An ionizing bar has a row of needles along an earthed tube. This part lies on the tube's axis and brings the high voltage to all of them.

Needs, measured from the bar's middle:
- Nine needles with shanks 2.00 across, at a pitch of 38, centred, pointing down. Their upper ends lie 1 above the axis.
- One feed pin, 2.00 across, at −174, coming from above and ending 1 below the axis.
- Pins must sit square and stay put, in good contact, while resin is cast round them.
- The resin core is 403 long and 11 across. Keep at least 3 of resin round the part and 5 at each end.
- 4 kV AC, 2.5 mA at most.
- The finished bar sees 0 to 40 °C; the part itself is sealed in.
- 4,500 pieces a year.

At 2.5 mA any metal rod conducts well enough, so machining and fit decide. Free-cutting brass drills and reams cleanly, and comes as drawn 4 mm rod that needs only sawing.

A diameter of 4 mm leaves 3.5 mm of resin all round. It also leaves 1 mm of brass on either side of each cross hole. The length of 387 mm stops 8 mm short of the core at both ends.

Ten holes go right through in one line: nine at a pitch of 38 mm and one at −174 mm for the feed pin. Through holes can be reamed, and needles and feed pin can enter from opposite sides.

They are reamed to 1.98 mm, 0.02 mm under the pins. Each pin is pressed in over 3 mm of its length, which holds it square and makes the contact without solder.

The model, in OpenSCAD:

```openscad
// Bar conductor.

$fn = 96;

THIN = 0.91;
FRAME = 435;
LINK_X = -174;
CONDUCTOR_D = 4;
SET_BACK = 8;
SEAT_L = 12;
PLUG_HEAD = 3;
PIN_D = 2;
PIN_TIGHT = 0.02;
PINS = 9;
PIN_PITCH = 38;
SPAN = FRAME - 2 * THIN;
CORE_L = SPAN - 2 * (PLUG_HEAD + SEAT_L);
PIN_X = [for (k = [0 : PINS - 1]) (k - floor(PINS / 2)) * PIN_PITCH];

// Rod along x, with cross holes right through it along z.
module drilled_rod(d, length, hole, places) {
    difference() {
        rotate([0, 90, 0])
            cylinder(d = d, h = length, center = true);
        for (x = places)
            translate([x, 0, 0])
                cylinder(d = hole, h = 2 * d, center = true);
    }
}

holes = concat([LINK_X], PIN_X);

drilled_rod(CONDUCTOR_D, CORE_L - 2 * SET_BACK, PIN_D - PIN_TIGHT, holes);
```
